Coolant must not get under the encoder cover at the back of a servo motor. A flat seal is needed between the cover and the shield that it is screwed to.

Positions from the shaft axis, with the connector toward −X:
- The cover's foot is about 86 mm square with R8 corners, plus a tongue 41 mm wide reaching to X = −50.
- A round pilot 70 mm across stands through the middle.
- Four M4 screws at (−34, ±34) and (35, ±30), each with a steel washer 9 mm across and 0.8 mm thick. These must touch metal on both sides, to carry the earth.
- Both faces are machined flat; the screws are small and far apart.
- Spray to IP65, with oil in the coolant.
- 20,000 a year.

The washers fix the gap at 0.8 mm, so the seal has to fill it with little force. Solid rubber squeezed by a third would push the cover's foot up between four widely spaced M4 screws. Closed-cell nitrile foam, 1.2 mm thick, takes that squeeze softly, stands oil and soaks up no water.

It is cut with a steel-rule die, in one piece with the tongue under the connector's neck, so there is no joint to leak. The middle hole is 71 mm, 0.5 mm clear of the pilot all round. The screw holes are 9 mm, the size of the washers, so the foam holds them in place during assembly and they still clamp metal on metal. The screw pattern is narrower on one side, so the gasket lies correctly only one way round.

CAD program (OpenSCAD, mm):

```openscad
// Cover gasket.

$fn = 192;

FOAM_T = 1.2;
SEAT_D = 70;
COVER_BASE = 84;
COVER_BASE_R = 8;
COVER_SCREWS = [for (p = [[-34, 34], [35, 30]], side = [1, -1]) [p[0], side * p[1]]];  // the far pair is closer, so cover and gasket fit one way only
SPACER_D = 9;
NECK_OUT = 50;
PEDESTAL_W = 41;

module rounded_square(size, r) {
    offset(r = r)
        square(size - 2 * r, center = true);
}

module gasket() {
    linear_extrude(height = FOAM_T)
        difference() {
            union() {
                rounded_square(COVER_BASE + 2, COVER_BASE_R);
                translate([-NECK_OUT, -PEDESTAL_W / 2])
                    square([NECK_OUT / 2, PEDESTAL_W]);
            }
            circle(d = SEAT_D + 1);
            for (p = COVER_SCREWS)
                translate(p)
                    circle(d = SPACER_D);
        }
}

gasket();
```
